A boat's plastic lid must slide as it warms, yet be held by hand-tightened M5 wing screws. At each screw this piece carries the clamping force past the lid. Heights start at the top leaf of a clip nut, which it stands on. The lid is 3 mm sheet whose underside floats at 5 mm and whose top is at 8 mm, pushed up by a soft seal. It has a slot 8 mm wide there. A washer, 15 mm outside with a 5.3 mm hole, lies on top. The clip nut is 16 mm wide. Hand tightening gives about 1000 N. Sun, rain and lake water reach it. Eighteen are needed a year, six to a boat.

The screw must stop on metal, so the sleeve's length decides everything: 8 mm, level with the lid's top. The washer then seats on the sleeve while the lid stays free.

It is turned from 6061-T6 bar and anodised against the weather. The sleeve is 7.5 mm outside, which leaves 0.5 mm in the 8 mm slot, and its 5.3 mm bore clears the M5 screw. At the chamfered end about 15 mm² remains, so 1000 N gives 65 MPa, well below the alloy's 240 MPa yield.

A 14 mm shoulder spreads the load on the clip nut and gives an area for bonding. It is 4.7 mm high, so the lid can be pressed down 0.3 mm before it touches. That limits how far the seal can be crushed.

CAD program (FreeCAD, mm):

```python
"""Shoulder spacer. Stands on a clip nut, and reaches through the deck's slot to the washer"""

import FreeCAD as App
import Part
from FreeCAD import Vector

WALL = 3
CLIP_LEAF = 1
SEAL_GAP = 6
SPACER_D, SPACER_SLEEVE_D, SPACER_BORE, DECK_FLOAT = 14, 7.5, 5.3, 0.3
SPACER_HEIGHT = SEAL_GAP - CLIP_LEAF - DECK_FLOAT
SPACER_LENGTH = SEAL_GAP - CLIP_LEAF + WALL
BREAK = 0.3  # chamfer on turned edges


def half_section(*corners):
    """(radius, z) corners of a piece that is round about z."""
    points = [Vector(r, 0, z) for r, z in corners]
    return Part.Face(Part.makePolygon(points + points[:1]))


bore, sleeve, rim = SPACER_BORE / 2, SPACER_SLEEVE_D / 2, SPACER_D / 2
spacer = half_section(
    (bore, 0),
    (rim, 0),
    (rim, SPACER_HEIGHT),
    (sleeve, SPACER_HEIGHT),
    (sleeve, SPACER_LENGTH - BREAK),
    (sleeve - BREAK, SPACER_LENGTH),
    (bore, SPACER_LENGTH),
).revolve(Vector(0, 0, 0), Vector(0, 0, 1), 360)

result = spacer
Part.show(result)
```
